- Signal lamp cover for the corners of a mobile robot; its light must be seen from the front and from the side.
- 240 a year.
- Datum: the vertical axis of the corner's curve, at the lamp's mid-height. y points outward through the middle of the corner.
- The sheet cover has an outer radius of 35 mm and is 1.5 mm thick. It curves through 90°.
- Its opening is 140 mm high with round ends and runs 42 mm round the corner, measured at mid-thickness. Its side walls are radial.
- The lens goes in from behind and may stand up to 3 mm proud.
- An LED board, 16 × 160 × 1.6 mm, sits behind it with its front face at y = 18.6. It has 3.2 mm holes at ±75 mm height.
- Knocks from boxes and trolleys; indoor use.

The lens must spread the light of separate LEDs, take knocks, and hold the board. Opal polycarbonate does the first two, and moulding gives shell, flange and posts in one piece.

The shell is 2.5 mm thick, follows the corner, and stands 1.5 mm proud, enough to catch the eye from both sides. It is 138.8 mm high at its root and tapers by 1° so that it leaves the mould.

A flange behind the cover, on its inner radius of 33.5 mm, is bonded in place; a knock presses it against nothing but glue, so it needs width. It spans 88° and 164 mm, which gives about 5 mm of land at the sides and 12 mm at the ends, and stays within the curve.

The two posts stand on the flange at ±75 mm, outside the lit opening, so they throw no shadow. They end at y = 18.6, are drafted too, and have 10 mm deep pilot holes for 2.9 mm tapping screws.

The part in FreeCAD (millimetres):

```python
"""Lamp lens. An opal lens that fills its opening, with a flange behind the cover and two posts for the lamp board.

z = 0 is the floor under the robot; the brief's datum, the lamp's mid-height, is at z = 162.
"""

import math
import FreeCAD as App
import Part
from FreeCAD import Vector

Y = Vector(0, 1, 0)
Z = Vector(0, 0, 1)


def tan(degrees):
    return math.tan(math.radians(degrees))


BOARD_T = 1.6
CORNER_R = 35
SKIN = 1.5
LAMP_H = 140
LAMP_Z = 162
LAMP_PROUD = 1.5
LENS_W = 38
LAMP_BOARD, LAMP_BOARD_X, LAMP_SCREWS = (16, 160), 17, 150
LENS_WALL, LENS_DRAFT, LENS_FLANGE, LENS_POST = 2.5, 1, 88, 7  # LENS_FLANGE is an angle
LENS_SEAT, LENS_REACH = CORNER_R - SKIN, LAMP_BOARD[1] / 2 + 2


def cylinder(radius, angle=360):
    """A round piece about the z axis, as tall as the flange."""
    return Part.makeCylinder(radius, 2 * LENS_REACH, Vector(0, 0, LAMP_Z - LENS_REACH), Z, angle)


def slot(inset, y):
    """The upright outline of the lens at depth y, drawn in by inset."""
    r = (LENS_W + 0.4) / 2 - inset
    half = (LAMP_H - 0.6 - (LENS_W + 0.4)) / 2
    low, high = LAMP_Z - half, LAMP_Z + half
    a, b = Vector(r, y, low), Vector(r, y, high)
    c, d = Vector(-r, y, high), Vector(-r, y, low)
    return Part.Wire([
        Part.LineSegment(a, b).toShape(),
        Part.Arc(b, Vector(0, y, high + r), c).toShape(),
        Part.LineSegment(c, d).toShape(),
        Part.Arc(d, Vector(0, y, low - r), a).toShape(),
    ])


def lens_dome(inset):
    """The lens's skin, or the room behind it."""
    near = slot(inset, LAMP_BOARD_X)
    far = slot(inset + CORNER_R * tan(LENS_DRAFT), LAMP_BOARD_X + CORNER_R)
    dome = Part.makeLoft([near, far], True, True)
    dome = dome.common(cylinder(CORNER_R + LAMP_PROUD - inset))
    if not inset:
        dome = dome.cut(cylinder(LENS_SEAT - 0.5))
    return dome


height = LENS_SEAT - 1 - LAMP_BOARD_X - BOARD_T
lens = cylinder(LENS_SEAT, LENS_FLANGE).rotated(Vector(0, 0, 0), Z, 90 - LENS_FLANGE / 2)
lens = lens.cut(cylinder(LENS_SEAT - LENS_WALL))
lens = lens.fuse(lens_dome(0)).removeSplitter()
lens = lens.cut(lens_dome(LENS_WALL))

places = [Vector(0, LAMP_BOARD_X + BOARD_T, LAMP_Z + k * LAMP_SCREWS / 2) for k in (-1, 1)]
for place in places:
    post = Part.makeCone(LENS_POST / 2, LENS_POST / 2 + height * tan(LENS_DRAFT), height, place, Y)
    lens = lens.fuse(post).removeSplitter()
    lens = lens.cut(Part.makeCone(1.2, 1.1, 10, place, Y))  # for a 2.9 tapping screw

result = lens
Part.show(result)
```
